The rear wheel of a robot swings 25° up and down on this arm, 50 a year, outdoors. Taking x from the pivot towards the wheel and t outward from a fixed cheek, a 27 mm square spring core, standing on its corner and to be pre-twisted 5° with the arm level, ends at t = 19 with two M8 bolts 11 mm either side of its centre; a fixed lug, 6 mm wide, with round ends centred 14° above and below the x axis on a 28.5 mm radius, reaches t = 9 and must end the travel, with 3 mm free at its sides; and a cross bar's foot, 50 high, seats at t = 5 from x = 123.5 to 193.5, with four M8 at x = 135.5 and 183.5, 15 up and down, and 6 mm dowels at x = 147.5 and 175.5. The spring gives 280 N m at full travel, a kerb bends the arm sideways with 630 N m, and three cables side by side, 22.4 mm wide in all, run along it and turn inboard on to the bar at no less than 50 mm radius.

Torque and sideways bending meet in one piece with exact seats on its inner face, so I mill it from 6061-T6 plate, 28 mm thick and 64 high, in three set-ups. It is then tumbled and powder coated, with the core's pocket, the bar's step, the dowel holes and the faces under the screw heads masked: a coat of 0.08 mm would close the 6.05 mm holes to 5.89.

The core sits tight in a pocket 18 mm deep, turned by 5° for the pre-twist. At 280 N m its flats press with 280,000 / (4 x 18 x 9.5² / 3) = 129 MPa, under half the yield. The 10 mm behind it carries the bolts. A curved slot 12 wide and 9 deep meets the lug only at its ends, so the sides stay free.

The bar's foot lies in a 4 mm step. Its dowel holes are reamed to 6.05 to slip over pressed dowels.

A groove 24 wide and 7 deep in the top takes the cables and turns inboard on a 58 mm radius. An 8 mm deep hollow saves weight. The weakest section runs through the stop's slot, where the kerb gives about 180 MPa, two thirds of the yield.

The part in CadQuery (millimetres):

```python
"""Rear leg. It is drawn with x towards the wheel and mirrored at the end, so the brief's x is -x in the result. The pivot's axis is y, the brief's t is y - 202, and z is up."""

import math
import cadquery as cq

BOTH = (1, -1)
CLEAR = {3: 3.4, 4: 4.5, 5: 5.5, 6: 6.6, 8: 9}
TIGHT = 0.02  # on the radius of a press fit
DOWEL_SLIP = 6.05  # stock oversize reamer, for the piece that goes on over two pressed 6 mm dowels
PIVOT_X = 192.5
KINGPIN_X = 376
ARM_L = KINGPIN_X - PIVOT_X
ARM_SWING, PRELOAD = 25, 5  # each way, and the spring's twist on level ground
CORE = 27
CORE_Y = (96, 221)
CORE_BOLT_R = 11
LEG_Y, LEG_H, LEG_END, LEG_HOLLOW, STOP_SLOT, BAR_SEAT = (203, 231), 64, 18, 8, 9, 207
LEG_MID, HOLLOW_X, HOLLOW_L = sum(LEG_Y) / 2, 83, 60
STOP_R = 28.5
STOP_W = 6
STOP_PLAY = 3
STOP_ARC = 14
GROOVE_W = 24
GROOVE_R = 58
BAR_T, BAR_H, BAR_BOLT_Z = 20, 50, 15
BAR_TOE = -60
BAR_BOLT_X = (0, -48)
BAR_DOWEL_X = (-8, -36)


def polar(radius, angle):
    return radius * math.cos(math.radians(angle)), radius * math.sin(math.radians(angle))


def stop_arc(plane, half_angle, width, play=0, radius=STOP_R):
    """A curved lug about +x; with play at each side, the slot whose ends it just meets."""
    half_angle -= math.degrees(play / radius)
    inner, outer = radius - width / 2 - play, radius + width / 2 + play
    return (
        cq.Workplane(plane)
        .moveTo(*polar(outer, -half_angle))
        .threePointArc((outer, 0), polar(outer, half_angle))
        .tangentArcPoint(polar(inner, half_angle), relative=False)
        .threePointArc((inner, 0), polar(inner, -half_angle))
        .tangentArcPoint(polar(outer, -half_angle), relative=False)
        .close()
    )


def cable_way():
    """The groove along the top of the leg, with its bend towards the bar."""
    x, y = ARM_L - GROOVE_R, LEG_MID - GROOVE_R
    inner, outer = GROOVE_R - GROOVE_W / 2, GROOVE_R + GROOVE_W / 2
    across = math.sqrt(0.5)
    return (
        cq.Workplane("XY", origin=(0, 0, BAR_H / 2))
        .moveTo(-LEG_H, y + inner)
        .lineTo(x, y + inner)
        .threePointArc((x + inner * across, y + inner * across), (x + inner, y))
        .lineTo(x + outer, y)
        .threePointArc((x + outer * across, y + outer * across), (x, y + outer))
        .lineTo(-LEG_H, y + outer)
        .close()
        .extrude(LEG_H - BAR_H / 2)
    )


def make_front_leg():
    # sketches on the inside face have x along the leg and y upward; a negative extrusion goes into the leg
    inside = cq.Plane(origin=(0, LEG_Y[0], 0), xDir=(1, 0, 0), normal=(0, -1, 0))
    core = inside.rotated((0, 0, PRELOAD))
    bar = cq.Plane(origin=(ARM_L, BAR_SEAT, 0), xDir=(1, 0, 0), normal=(0, -1, 0))

    leg = (
        cq.Workplane(inside)
        .moveTo(0, -LEG_H / 2)
        .lineTo(ARM_L + LEG_END, -LEG_H / 2)
        .lineTo(ARM_L + LEG_END, LEG_H / 2)
        .lineTo(0, LEG_H / 2)
        .threePointArc((-LEG_H / 2, 0), (0, -LEG_H / 2))
        .close()
        .extrude(LEG_Y[0] - LEG_Y[1])
        .edges("|Y and >X")
        .fillet(6)
    )

    side = CORE - 2 * TIGHT
    core_square = cq.Sketch().rect(side, side, angle=45).vertices().fillet(4)
    leg = leg.cut(cq.Workplane(core).placeSketch(core_square).extrude(LEG_Y[0] - CORE_Y[1]))

    # the stop lug meets its ends; its sides stay free as the rubber tilts
    leg = leg.cut(stop_arc(inside, STOP_ARC + ARM_SWING, STOP_W, STOP_PLAY).extrude(-STOP_SLOT))

    hollow = cq.Sketch().rect(HOLLOW_L, 40).vertices().fillet(9)
    leg = leg.cut(
        cq.Workplane(inside)
        .placeSketch(hollow.moved(cq.Location(cq.Vector(HOLLOW_X, -2, 0))))
        .extrude(-LEG_HOLLOW)
    )

    seat_x = (ARM_L + BAR_TOE - 0.3, ARM_L + BAR_T / 2 + 0.3)
    leg = leg.cut(
        cq.Workplane("XY")
        .box(seat_x[1] - seat_x[0], BAR_SEAT, LEG_H, centered=(False, False, True))
        .translate((seat_x[0], 0, 0))
    )

    leg = leg.cut(cable_way())

    core_bolts = [(s * CORE_BOLT_R, 0) for s in BOTH]
    bar_bolts = [(x, s * BAR_BOLT_Z) for x in BAR_BOLT_X for s in BOTH]
    bar_dowels = [(x, 0) for x in BAR_DOWEL_X]
    for plane, points, d in (
        (core, core_bolts, CLEAR[8]),
        (bar, bar_bolts, CLEAR[8]),
        (bar, bar_dowels, DOWEL_SLIP),
    ):
        leg = leg.cut(cq.Workplane(plane).pushPoints(points).circle(d / 2).extrude(-LEG_H))
    return leg


result = make_front_leg().mirror("YZ")
```
